- Job: covers the upper arm of a soft exoskeleton and passes the pull of its elbow belt to a grip liner underneath.
- Datum: shoulder joint, distances down the arm. Angles: 0° outward, 90° rear.
- The arm with its liner is oval: 76 × 86 mm across at 100 mm, 80 × 88 mm at 267 mm. The longer axis runs front to rear.
- A cuff is sewn to the outside down to 126 mm. It opens too: its end laps over the sleeve's opening and closes with hook tape. It brings in 112 N at work, 160 N when the pad vents, and 200 N at most, where the belt's buckle parts.
- An air pad sits at 155°, 225 mm down. Its hook-tape strip needs a looped surface from 89° to 221°.
- A separate closing patch is centred at −100°, 205 mm down, spans 64° and is 70 mm high.
- It must go on easily over a weak arm. It should press with about 4 kPa, and a helper must not be able to overtighten it.
- An elbow piece is sewn on between 259 and 267 mm. 10 a year.

The pressure has to come from the cloth itself, because a helper can't judge 4 kPa by hand. I use a 3 mm elastic laminated fabric with a looped face, cut flat about a tenth narrower than the arm. When its edges just meet, the stretch is right, but the closure has to stop them there.

As worn it is a plain oval cone, 167 mm long, from 76 × 86 mm inside at the top to 80 × 88 mm at the bottom. The top edge lies at 100 mm, so the cuff overlaps it by 26 mm, enough to sew through.

It opens along its whole length, so only the stretch pieces next to it have to be drawn over the hand. The opening is at −110°. That is 29° clear of the pad's strip, which ends at 221°. The edges butt with a 0.1 mm gap and don't overlap. The looped face takes hook tape anywhere, with no separate landing strips.

With the closing patch alone the sleeve could be overtightened, because nothing would stop a helper from lapping the edges. Round a girth of about 260 mm the cloth is stretched by 26 mm, so a lap of 26 mm doubles the pressure to about 8 kPa. Nor would anything hold the edges together over the 44 mm between cuff and patch and the 19 mm between patch and elbow piece: they would gape there, and the pressure would drop. So a separating zip 158 mm long is sewn behind the edges, from 100 to 258 mm down, 1 mm short of the elbow piece. The edges then just meet, and the zip can't draw them further. At 4 kPa the cloth pulls on it with about 26 N over its whole length, so a light no. 3 coil zip is enough. It closes toward the elbow, which keeps the slider from ending up under the cuff. A soft guard covers it toward the arm. Together they are 26 mm wide and 2.5 mm thick, a low ridge that sinks into the liner and the arm.

I ask the closing patch's designer to leave it off: it hooks on anywhere, so a helper could still pull it tight over the closed zip and gather the cloth under it. The cuff's end could do the same to the top 26 mm. I ask its designer to close it with press studs instead of hook tape, strong enough for the belt's 200 N: they meet in one place only, where the cuff just lies on the closed sleeve. Without both changes a helper can still overtighten the sleeve. The model below draws the zip and its guard as one plain strip, without teeth or slider.

The part in build123d (millimetres):

```python
"""Upper sleeve. The origin is the shoulder joint; x points outward, y to the rear and z up the arm, so distances down the arm are negative."""

from collections import namedtuple
from math import cos, hypot, radians, sin
from build123d import *

CLOTH = 3
WEBBING = 1
LINER, UPPER_LINER, FOREARM_LINER = 1, (-100, -242), (-36, -238)
BUTT = 0.1
UPPER_OPENING = -110
FOREARM_OPENING = 45
UPPER_CONE = ((-100, 38, 43), (-267, 40, 44))
FOREARM_CONE = ((-18, 43, 40), (-241, 29, 38))
WRIST_CONE = ((14, 29, 38), (-12, 27, 39))
UPPER_HEM = (-259, -267)
ZIP_END, ZIP_W, ZIP_T = UPPER_HEM[0] + 1, 26, 2.5  # the zip behind the edges, with its guard: it runs from the top edge to just above the elbow piece
KNIT, THUMB_WEB, FINGER_WEB, STALL_LAP = 1, -47, -76, 4
STALL, STALL_ENDS = (9.5, 8.5), {"finger_stall": -92, "middle_stall": -99, "little_stall": -82}  # 18 mm across as cut, for fingers of 18 to 24
THUMB_STALL, THUMB_STALL_END = (9, 14), -57  # 23 mm across as cut, for thumbs to 30
MOTOR_D = 37
SLEEVE_L = 8
SLEEVE_T = 2
SLEEVE_SQUEEZE = 0.3


def girth(cone, z, lift=0):
    """The half-widths of a cone at z, lift outside its surface."""
    (z0, *top), (z1, *bottom) = cone
    return [a + (b - a) * (z - z0) / (z1 - z0) + lift for a, b in zip(top, bottom)]


def on_limb(cone, azimuth, z, lift):
    """The point of a cone that faces this azimuth."""
    rx, ry = girth(cone, z, lift)
    c, s = cos(radians(azimuth)), sin(radians(azimuth))
    return Vector(rx * rx * c / hypot(rx * c, ry * s), ry * ry * s / hypot(rx * c, ry * s), z)


def tapered(rows):
    """A solid through ellipses (z, half-widths), straight from each to the next."""
    with BuildPart() as body:
        for z, rx, ry in rows:
            with BuildSketch(Plane.XY.offset(z)):
                Ellipse(rx, ry)
        loft(ruled=True)
    return body.part


Wrap = namedtuple("Wrap", "cone ends lift thickness opening", defaults=[180])
whole = lambda cone: (cone[0][0], cone[1][0])
stall = lambda bore, *ends: Wrap([(z, *bore) for z in ends], ends, 0, KNIT)
WRAPS = {"upper_sleeve": Wrap(UPPER_CONE, whole(UPPER_CONE), 0, CLOTH, UPPER_OPENING), "upper_liner": Wrap(UPPER_CONE, UPPER_LINER, -LINER, LINER, UPPER_OPENING),
         "upper_hem": Wrap(UPPER_CONE, UPPER_HEM, CLOTH, WEBBING, UPPER_OPENING),
         "forearm_sleeve": Wrap(FOREARM_CONE, whole(FOREARM_CONE), 0, CLOTH, FOREARM_OPENING), "forearm_liner": Wrap(FOREARM_CONE, FOREARM_LINER, -LINER, LINER, FOREARM_OPENING),
         "wrist_wrap": Wrap(WRIST_CONE, whole(WRIST_CONE), 0, CLOTH),
         **{name: stall(STALL, FINGER_WEB + STALL_LAP, end) for name, end in STALL_ENDS.items()}, "thumb_stall": stall(THUMB_STALL, THUMB_WEB, THUMB_STALL_END)}
WRAPS["pump_sleeve"] = Wrap([(z, MOTOR_D / 2, MOTOR_D / 2) for z in (0, SLEEVE_L)], (SLEEVE_L / 2, -SLEEVE_L / 2), -SLEEVE_SQUEEZE / 2, SLEEVE_T)
wrap = WRAPS["upper_sleeve"]

top, bottom = (on_limb(wrap.cone, wrap.opening, z, wrap.lift + wrap.thickness / 2) for z in wrap.ends)
sideways = Vector(0, 1, 0).rotate(Axis.Z, wrap.opening)
with BuildPart() as room:  # all that lies inside the cloth, less the place of the zip
    add(tapered([(z, *girth(wrap.cone, z, wrap.lift)) for z in wrap.ends]))
    with Locations(Pos(top.X, top.Y, ZIP_END) * Rot(0, 0, wrap.opening)):
        Box(20, ZIP_W, 200, align=(Align.CENTER, Align.CENTER, Align.MIN), mode=Mode.SUBTRACT)
with BuildPart() as cloth:
    add(tapered([(z, *girth(wrap.cone, z, wrap.lift + wrap.thickness)) for z in wrap.ends]))
    add(room.part, mode=Mode.SUBTRACT)
    add(tapered([(z, *girth(wrap.cone, z, wrap.lift - ZIP_T)) for z in wrap.ends]), mode=Mode.SUBTRACT)
    with Locations(Plane(top, x_dir=sideways.cross(top - bottom), z_dir=top - bottom)):
        Box(wrap.thickness + 0.6, BUTT, 1000, mode=Mode.SUBTRACT)  # parts the cloth, but not the closed zip behind it

result = cloth.part
```
